- Houses the heater controls and air units of a glue robot, on the outside of its left column.
- Datum: the column's flat outer face; distances forward from its rear edge, heights from the deck.
- Column: M3 threads at 13 and 117 forward, each 277, 301 and 388 high. A 12 mm lead hole is at 65 forward, 256 high.
- For the user, at the front: two temperature controllers (45.2 square cut-out, 100 deep), rocker switch (24 x 18), gauge and air valve (10 mm), regulator (30 mm).
- Two heater plugs (16 mm) and two hose fittings (14 mm) serve the head, from above.
- Also: air inlet (14 mm), fuse, mains gland, solenoid, and two solid-state relays that need a metal wall for cooling.
- Reach from the column: 130 at most.
- Mains inside, so it must be earthed. Units weigh about 1.5 kg; rough transport.
- 300 a year.

Fitters need both hands in this box, so it is a pan with its back on the column and the whole outer side open for a lid. It is folded from 1.5 mm DC01 and powder coated, which needs no special tooling. The coat insulates, so the floor is masked round the earth stud inside, and outside under the heads of its two lid screws, which earth the lid.

The depth of 145 follows from the controllers: 100 for them and about 43 behind for wires. It is 302 high to stack the user's units in one column, and 98 wide.

Of the six column threads four are used: three at the rear and the upper front one. The lower controller stands in the way of a driver at the other two.

Heater plugs and hose fittings are on top. Air inlet and fuse are at the rear, gland, earth stud and solenoid in the floor. The relays are bolted to the back wall, which spreads their heat. The box can be wired and tested on the bench, then hung.

The part in OpenSCAD (millimetres):

```openscad
/*
Side box. A pan that lies against the left column.

The column's outer face is x = -250, its rear edge y = 470 (y runs rearward), and the deck z = 140.
*/

$fn = 96;
eps = 0.01;

SHEET = 1.5;
BEND_R = 1.5;
KNEE = SHEET + BEND_R;
SEAM = 0.2;                                         // gap at the corners of folded boxes
CLEAR = 3.4;                                        // M3

// rotations that turn +z to the way a face looks
UP = [0, 0, 0];
DOWN = [180, 0, 0];
RIGHT = [0, 90, 0];
FRONT = [90, 0, 0];
BACK = [-90, 0, 0];

function grid(xs, ys, zs) = [for (x = xs, y = ys, z = zs) [x, y, z]];
function both(size, middle = 0) = [middle - size, middle + size];

ROCKER_CUT = [24, 18];
BUTTON_HOLE = 16.2;
COLUMN_Y = 405;
COVER_X = 250;
BEAM_FRONT = 325;

BOX_X = [-348, -COVER_X];
BOX_Y = [BEAM_FRONT, 470];
BOX_Z = [266, 568];
x0 = BOX_X[0];
x1 = BOX_X[1];
y0 = BOX_Y[0];
y1 = BOX_Y[1];
z0 = BOX_Z[0];
z1 = BOX_Z[1];
BOX_MID = (x0 + x1) / 2;

// the column's M3 threads
HANGER_Y = both(52, COLUMN_Y);
HOOK_SCREW_Z = [417, 441];
HANGER_TOP = 528;
HANGERS = grid([x1], HANGER_Y, concat(HOOK_SCREW_Z, [HANGER_TOP]));
BOX_LEAD = [COLUMN_Y, 396, 12];

BOX_SWITCH_Z = 546;
METER_Z = [497, 438];
AIR_SWITCH_Z = 396;
GAUGE_Z = 357;
REGULATOR_Z = 304;
METER_CUT = 45.2;
CONNECTORS = grid([-333], [388, 438], [z1]);
AIR_PORTS = grid([-274], [392, 432], [z1]);
BOX_GLAND = [-314, 400, z0];
BOX_EARTH = [-314, 440, z0];
SOLID_RELAYS = grid([x1], [444], [308, 372]);
SOLID_RELAY_HOLES = both(23.8);
BOX_HANGERS = [for (p = HANGERS) if (p[1] > COLUMN_Y || p[2] == HANGER_TOP) p];  // those that a driver reaches past the controllers
SOLENOID = [-274, 398, z0];
SOLENOID_HOLES = both(10);
AIR_INLET = [-286, y1, 545];
FUSE = [-318, y1, 545];
LID_SCREWS = [
    grid([x0 + 11], [y1], [320, 520]),
    grid([x0 + 11], [350, 440], [z0])
];

SOLID_RELAY_STUDS = [for (p = SOLID_RELAYS, dz = SOLID_RELAY_HOLES) p + [0, 0, dz]];
SOLENOID_SCREWS = [for (dy = SOLENOID_HOLES) SOLENOID + [0, dy, 0]];

function on_box(z) = [BOX_MID, y0, z];

module slab(xs, ys, zs) {
    translate([xs[0], ys[0], zs[0]])
        cube([xs[1] - xs[0], ys[1] - ys[0], zs[1] - zs[0]]);
}

// Holes into the face that looks along the way.
module drill(way, points, d, depth = SHEET) {
    for (p = points)
        translate(p) rotate(way) translate([0, 0, -depth - eps])
            cylinder(d = d, h = depth + 2 * eps);
}

// A window in the front wall.
module window(size, z) {
    slab(both(size[0] / 2, BOX_MID), [y0 - eps, y0 + SHEET + eps], both(size[1] / 2, z));
}

// Area from x = left to the back sheet, its two right corners rounded about the bend centres.
module bend_area(span, r, left) {
    hull() {
        for (v = [span[0] + KNEE, span[1] - KNEE])
            translate([x1 - KNEE, v]) circle(r);
        translate([left, span[0] + KNEE - r])
            square([1, span[1] - span[0] - 2 * (KNEE - r)]);
    }
}

// Section of the sheet with a right-angle bend at each end of the span.
module channel(span) {
    difference() {
        bend_area(span, KNEE, x0);
        bend_area(span, BEND_R, x0 - 2);
    }
}

module pan() {
    // back sheet with the bends to the front and rear walls
    translate([0, 0, z0 + KNEE])
        linear_extrude(z1 - z0 - 2 * KNEE) channel(BOX_Y);
    // back sheet with the bends to the bottom and top walls
    translate([0, y1 - KNEE, 0]) rotate([90, 0, 0])
        linear_extrude(y1 - y0 - 2 * KNEE) channel(BOX_Z);

    for (y = [y0, y1 - SHEET])
        slab([x0, x1 - KNEE], [y, y + SHEET], BOX_Z);
    for (z = [z0, z1 - SHEET])
        slab([x0, x1 - KNEE], [y0 + SHEET + SEAM, y1 - SHEET - SEAM], [z, z + SHEET]);
}

difference() {
    pan();

    window(ROCKER_CUT, BOX_SWITCH_Z);
    for (z = METER_Z) window([METER_CUT, METER_CUT], z);
    drill(FRONT, [on_box(AIR_SWITCH_Z), on_box(GAUGE_Z)], 10.2);
    drill(FRONT, [on_box(REGULATOR_Z)], 30.4);

    drill(UP, CONNECTORS, BUTTON_HOLE);
    drill(UP, AIR_PORTS, 14.2);

    drill(RIGHT, BOX_HANGERS, CLEAR);
    drill(RIGHT, [[x1, BOX_LEAD[0], BOX_LEAD[1]]], BOX_LEAD[2]);
    drill(RIGHT, SOLID_RELAY_STUDS, 4);

    drill(BACK, [AIR_INLET], 14.2);
    drill(BACK, [FUSE], 12.2);
    drill(BACK, LID_SCREWS[0], CLEAR);

    drill(DOWN, concat(LID_SCREWS[1], SOLENOID_SCREWS), CLEAR);
    drill(DOWN, [BOX_GLAND], 12.2);
    drill(DOWN, [BOX_EARTH], 4);
}
```
